This is the first gear in a small robot motor, fixed to the bare motor's own shaft. Heights are measured from where the shaft's flat begins.

- Shaft: 2.0 mm across, 1.5 over the flat, running on past the gear.
- It drives a nylon wheel of 48 teeth, module 0.4, 20 degrees, profile shift -0.25, backlash 0.06. The axes are 12 mm apart, and the wheel's teeth lie between heights 0.1 and 1.9.
- The train's third wheel, also on that second axis, starts at height 4.5, with a tip radius of 9.45.
- The motor goes in after the gears, from behind: the gear passes through a 6.2 hole and must find the wheel's teeth unseen.
- It must stay in mesh even if its grip on the shaft loosens.
- 10,000 rpm, 7.5 mN m at the current limit, greased.
- 250,000 a year.

At 12 mm and module 0.4 the pair has 60 teeth, which leaves 12 here. The tooth force is only 7.5 / 2.4 = 3.1 N. The root sees 3.1 / (1.8 × 0.4 × 0.3) = 14 MPa, so moulded acetal is strong enough, and it runs quietly against nylon at this speed.

A profile shift of +0.25 answers the wheel's and thickens the small teeth at their roots. The tips measure 5.8 across and pass the 6.2 hole. A 0.6 chamfer on the free end lets the teeth slip into the wheel's unseen.

The bore copies the shaft's D shape, 0.03 under size. The flat carries the torque, so the press only has to hold the gear in place. If it lets go, length is the safeguard: the gear is 4.1 long, and the third wheel overlaps its tips from height 4.5. Its chamfer meets that wheel after a slide of about 0.65, which leaves some 1.25 of the 1.8 face in mesh.

The part in FreeCAD (millimetres):

```python
"""Motor pinion. The flat carries the torque, and the teeth's chamfered ends find the first wheel; the pinion is so long that the third wheel keeps it in mesh if it should slide."""

import math
import FreeCAD as App
import Part
from FreeCAD import Vector

LIGHT_PRESS = 0.03
PRESSURE_ANGLE = 20
STAGES = [(0.4, 12, 48, 1.8, 0.06), (0.6, 10, 30, 1.8, 0.1), (0.6, 10, 30, 2.6, 0.1), (0.6, 12, 28, 3.4, 0.1)]
FINE_MODULES, FINE_PINIONS, _, _, FINE_BACKLASHES = zip(*STAGES)
FINE_SHIFT = 0.25
ROTOR_SHAFT = 2.0
ROTOR_FLAT = 1.5
PINION_LENGTH = 4.1
PINION_CHAMFER = 0.6


def polar(radius, angle):
    return Vector(radius * math.cos(math.radians(angle)), radius * math.sin(math.radians(angle)), 0)


def toothed(teeth, module, backlash, shift=0):
    """An involute outline with a tooth on +x; backlash is that of the pair."""
    pressure, radius = math.radians(PRESSURE_ANGLE), module * teeth / 2
    base, tip, root = radius * math.cos(pressure), radius + module * (1 + shift), radius - module * (1.25 - shift)
    foot, step = max(base, root), 360 / teeth

    def half_tooth(r):
        roll = math.acos(min(base / r, 1))
        return math.degrees((math.pi / 2 + 2 * shift * math.tan(pressure) - backlash / 2 / module) / teeth + math.tan(pressure) - pressure - math.tan(roll) + roll)

    flank = (foot, (3 * foot + 2 * tip) / 5, tip)
    outline = []
    for k in range(teeth):
        middle = k * step
        rising = [polar(r, middle - half_tooth(r)) for r in flank]
        falling = [polar(r, middle + half_tooth(r)) for r in reversed(flank)]
        root_start = polar(root, middle - half_tooth(foot))
        root_end = polar(root, middle + half_tooth(foot))
        if root < foot:
            outline.append(Part.LineSegment(root_start, rising[0]))
        outline.append(Part.Arc(*rising))
        outline.append(Part.LineSegment(rising[-1], falling[0]))
        outline.append(Part.Arc(*falling))
        if root < foot:
            outline.append(Part.LineSegment(falling[-1], root_end))
        outline.append(Part.LineSegment(root_end, polar(root, middle + step - half_tooth(foot))))
    return Part.Face(Part.Wire([curve.toShape() for curve in outline]))


def fine_pinion(stage):
    return toothed(FINE_PINIONS[stage], FINE_MODULES[stage], FINE_BACKLASHES[stage], FINE_SHIFT)


def flatted(under=0.0):
    """The section of the rotor's shaft end."""
    radius = (ROTOR_SHAFT - under) / 2
    x = ROTOR_FLAT - (ROTOR_SHAFT + under) / 2
    y = math.sqrt(radius**2 - x**2)
    arc = Part.Arc(Vector(x, y, 0), Vector(-radius, 0, 0), Vector(x, -y, 0))
    flat = Part.LineSegment(Vector(x, -y, 0), Vector(x, y, 0))
    return Part.Face(Part.Wire([arc.toShape(), flat.toShape()]))


end = FINE_MODULES[0] * (FINE_PINIONS[0] / 2 + 1 + FINE_SHIFT) - PINION_CHAMFER
pinion = fine_pinion(0).extrude(Vector(0, 0, PINION_LENGTH))
pinion = pinion.common(Part.makeCone(end + PINION_LENGTH, end, PINION_LENGTH))
pinion = pinion.cut(flatted(LIGHT_PRESS).extrude(Vector(0, 0, PINION_LENGTH)))

result = pinion
Part.show(result)
```
